Three of a spraying drone's rotors turn anticlockwise, seen from above. Each has two blades that swing on upright posts, so that they fold for transport. Design the blade; 1,800 are needed a year.

- Post: 7.94 mm across, 24 mm from the shaft.
- Plate below and strap above are 11.4 mm apart. On each side a 1 mm washer, 16 mm across, and a wave washer 0.7 mm high when fitted take up part of that.
- Screw heads on the plate, 5.5 mm across and 3 mm high, are centred 17.8 mm from the post's axis, 8.1 mm either side of the line to the shaft. The blade swings 105° either way.
- Tips must stay within 320 mm of the shaft.
- Two blades lift 42 N at about 4,150 rpm, and 88 N at 6,000 rpm.
- The motor gives 1.4 N m continuously and 2.5 at peak.
- Sun, dew, pesticide and the odd strike on a stalk; blades are a regular spare.

A twisted blade sold as a spare, 1,800 a year, suits injection moulding. I choose nylon with 30% glass. The blade reaches 268 mm from its post, 292 from the shaft. The chord peaks at 56 mm, 54 seen from above, and the pitch falls from 19° to 7° at the tip. The edges are 0.9 mm thick so that the mould fills, and the mould parts along them.

At 6,000 rpm about 42 g, centred 127 mm from the shaft, pulls 2.1 kN. The eye is 27 mm across, so that its round end clears the screw heads, and 6 mm thick: about 17 MPa on average beside the hole, and an estimated 57 at its edge. A boss makes the hole 8 mm long, filling the space between the washers. The bore is 8.15 mm, so the blade swings freely.

The eye's tail tapers by 20° on each side, which leaves a gap of about 0.4 mm to the screw heads at the full 105° of swing. The eye's underside lies 0.3 mm below the heads' tops, so with a taper of 15° the tail's straight flank would overlap a head by about 0.3 mm there, and the blade would stop near 103°.

Thrust bends the root upward by about 8 N m. The blade curves up 12 mm toward its tip, so the pull bends it back by about as much. Both grow with speed squared, so they stay balanced.

The part in CadQuery (millimetres):

```python
"""Blade anticlockwise."""

import math
import cadquery as cq

sin = lambda a: math.sin(math.radians(a))
cos = lambda a: math.cos(math.radians(a))
tan = lambda a: math.tan(math.radians(a))
polar = lambda r, a, across=0: (r * cos(a) - across * sin(a), r * sin(a) + across * cos(a))
ROOT_T = 8
EYE_D = 27
EYE_HOLE = 8.15
EYE_TAIL = 15
EYE_TAPER = 20  # the tail's flanks clear the plate's screw heads at full swing
BLADE_L = 268
CONING = 13
BLADE_LAND = 0.9
EYE_T, EYE_BOSS, GATE_FLAT = 6, 14, 0.3  # a boss under the washers gives the hole the root's full length
BLADE_ROWS = [  # from the pivot: station, chord seen from above, leading edge, pitch angle, thickness
    (11, 18.5, 9.2, 0, 5.8), (23, 23, 10.5, 5, 5.5), (38, 36, 14, 15, 4.7), (58, 51, 18, 19, 4.3), (88, 54, 19, 17, 4.1),
    (130, 48, 17, 13, 3.7), (178, 39, 14, 10, 3.2), (222, 29, 10, 8, 2.5), (250, 20, 5, 7, 1.9), (BLADE_L, 9, -1, 7, 1.4)]
AEROFOIL = [(0, 0), (0.04, 0.47), (0.15, 0.85), (0.33, 1), (0.55, 0.86), (0.8, 0.46), (1, 0)]  # share of the chord, share of the thickness


def chord_point(row, share, lift=0, hand=1):
    """A point of the blade's section at that share of its chord, lift above the chord line."""
    x, chord, lead, pitch, _ = row
    y = lead - share * chord
    return cq.Vector(x, hand * y, y * tan(pitch) + CONING * ((x - BLADE_ROWS[0][0]) / BLADE_L) ** 2 + lift)


hand = 1

sections = []
for row in BLADE_ROWS:
    body, upper = row[4] - BLADE_LAND, 0.5 + 0.4 * min((row[0] - BLADE_ROWS[0][0]) / 50, 1)
    back = [chord_point(row, u, BLADE_LAND / 2 + upper * body * t, hand) for u, t in AEROFOIL]
    face = [chord_point(row, u, -BLADE_LAND / 2 - (1 - upper) * body * t, hand) for u, t in AEROFOIL]
    steps = [u ** 0.75 for u, _ in AEROFOIL]
    sections.append(cq.Wire.assembleEdges([
        cq.Edge.makeSpline(back, parameters=steps),
        cq.Edge.makeLine(back[-1], face[-1]),
        cq.Edge.makeSpline(face, parameters=steps),
        cq.Edge.makeLine(face[0], back[0]),
    ]))
blade = cq.Workplane(obj=cq.Solid.makeLoft(sections))

x, y = polar(EYE_D / 2, 90 - EYE_TAPER)
neck = y - (EYE_TAIL - x) * tan(EYE_TAPER)
flat_x = GATE_FLAT - EYE_D / 2
flat_y = math.sqrt((EYE_D / 2) ** 2 - flat_x ** 2)
eye = (
    cq.Workplane("XY")
    .moveTo(flat_x, -flat_y)
    .threePointArc(polar(EYE_D / 2, -120), (x, -y))
    .lineTo(EYE_TAIL, -neck)
    .lineTo(EYE_TAIL, neck)
    .lineTo(x, y)
    .threePointArc(polar(EYE_D / 2, 120), (flat_x, flat_y))
    .close()
    .extrude(EYE_T / 2, both=True, taper=2)
)
boss = cq.Workplane("XY").circle(EYE_BOSS / 2).extrude(ROOT_T / 2, both=True)
root = eye.union(boss).faces(">Z").workplane(origin=(0, 0, 0)).hole(EYE_HOLE)

result = blade.union(root)
```
